The last piece of a handling robot is the face that customers bolt their tools to. It must follow ISO 9409-1-160: a 200 mm rim, a 100 mm centring recess, and on a 160 mm circle eleven M12 threads and one 12 mm pin hole.

Behind it is a reducer output 150 mm across with twelve M10 threads on a 124 mm circle, and the tool face must lie 20 mm in front of that output. The reducer's fixed case, 176 mm across, begins 5 mm behind the output face. The drive gives up to 2,700 N m, and the tool weighs up to 300 kg with its centre 250 mm ahead. Tools get changed often. The yearly need is 1,000.

Frequent tool changes wear threads, and only 20 mm is available between the two faces, so I use 42CrMo4 steel. Nearly every surface is round, so it is turned first and then drilled, reamed and tapped.

A rim reaches 4 mm back over the output and centres the flange on its 150 mm diameter, with 1 mm left to the fixed case. The M12 threads have 20 mm of depth in front of the output. Tool screws must end there, because further back the threads cut 1 mm into the rim's bore.

The M10 heads sink into counterbores 11 mm deep and leave 9 mm of steel under them. They are turned 15° from the tool threads, which keeps about 11 mm between a counterbore and the nearest thread. At 2,700 N m each M10 takes 2,700 / 0.062 / 12 = 3.6 kN, which friction holds. The recess is 8 mm deep, with a 50 mm hole through its middle.

The model, in FreeCAD:

```python
"""Tool flange. Z runs from the wrist's centre toward the tool: the reducer's output face lies at 220, the tool face at 240."""

import math
import FreeCAD as App
import Part
from FreeCAD import Vector

FLANGE_OUT = 240
EDGE = 0.5
CLEAR = {3: 3.4, 4: 4.5, 5: 5.5, 6: 6.6, 8: 9, 10: 11, 12: 13.5, 16: 17.5, 20: 22, 24: 26}


def polar(radius, angle):
    return radius * math.cos(math.radians(angle)), radius * math.sin(math.radians(angle))


def ring(radius, count, first=0):
    return [polar(radius, first + k * 360 / count) for k in range(count)]


A6_REDUCER = dict(output=150, screw=10, spots=ring(62, 12, 15))
A6_FACE = 220
TOOL_FLANGE = dict(d=200, recess=100, circle=160, screw=12)  # ISO 9409-1-160-11-M12
TOOL_PIN, *TOOL_SPOTS = ring(TOOL_FLANGE["circle"] / 2, 12)


def spun(points):
    """A solid of revolution about Z through (diameter, z) points."""
    corners = [Vector(d / 2, 0, z) for d, z in points]
    profile = Part.Face(Part.makePolygon(corners + corners[:1]))
    return profile.revolve(Vector(0, 0, 0), Vector(0, 0, 1), 360)


def drilled(body, d, mouth, floor, spots):
    """The body with round holes cut from mouth to floor."""
    for x, y in spots:
        body = body.cut(Part.makeCylinder(d / 2, mouth - floor, Vector(x, y, floor)))
    return body


def steps(z, *rest):
    """A stepped profile from z on, through (diameter, the z where it ends)."""
    starts = [z, *(end for _, end in rest)]
    return [p for start, (d, end) in zip(starts, rest) for p in ((d, start), (d, end))]


def broken(profile, side):
    """The profile with its square outer corners chamfered. side: 1 outside, -1 in a bore."""
    far = -1e3 * side
    around, out = [(far, profile[0][1]), *profile, (far, profile[-1][1])], []
    for (d0, z0), (d, z), (d1, z1) in zip(around, around[1:], around[2:]):
        if z0 == z and d1 == d and (d - d0) * side > 3 * EDGE:
            out += [(d - 2 * EDGE * side, z), (d, z + EDGE)]
        elif z1 == z and d0 == d and (d - d1) * side > 3 * EDGE:
            out += [(d, z - EDGE), (d - 2 * EDGE * side, z)]
        else:
            out.append((d, z))
    return out


def turned(outside, inside):
    """A turned body: its outside and its bore as (diameter, z) points with z rising."""
    return spun(broken(outside, 1) + broken(inside, -1)[::-1])


def make_tool_flange():
    rear = A6_FACE - 4
    flange = turned(
        steps(rear, (TOOL_FLANGE["d"], FLANGE_OUT)),
        steps(rear, (A6_REDUCER["output"], A6_FACE), (50, FLANGE_OUT - 8), (TOOL_FLANGE["recess"], FLANGE_OUT)),
    )
    # counterbores
    flange = drilled(flange, 17, FLANGE_OUT, FLANGE_OUT - 11, A6_REDUCER["spots"])
    # output screws
    flange = drilled(flange, CLEAR[A6_REDUCER["screw"]], FLANGE_OUT - 11, A6_FACE - 1, A6_REDUCER["spots"])
    # tool screws
    flange = drilled(flange, TOOL_FLANGE["screw"], FLANGE_OUT, rear - 4, TOOL_SPOTS)
    # pin hole
    flange = drilled(flange, 12, FLANGE_OUT, rear - 1, [TOOL_PIN])
    return flange


result = make_tool_flange()
Part.show(result)
```
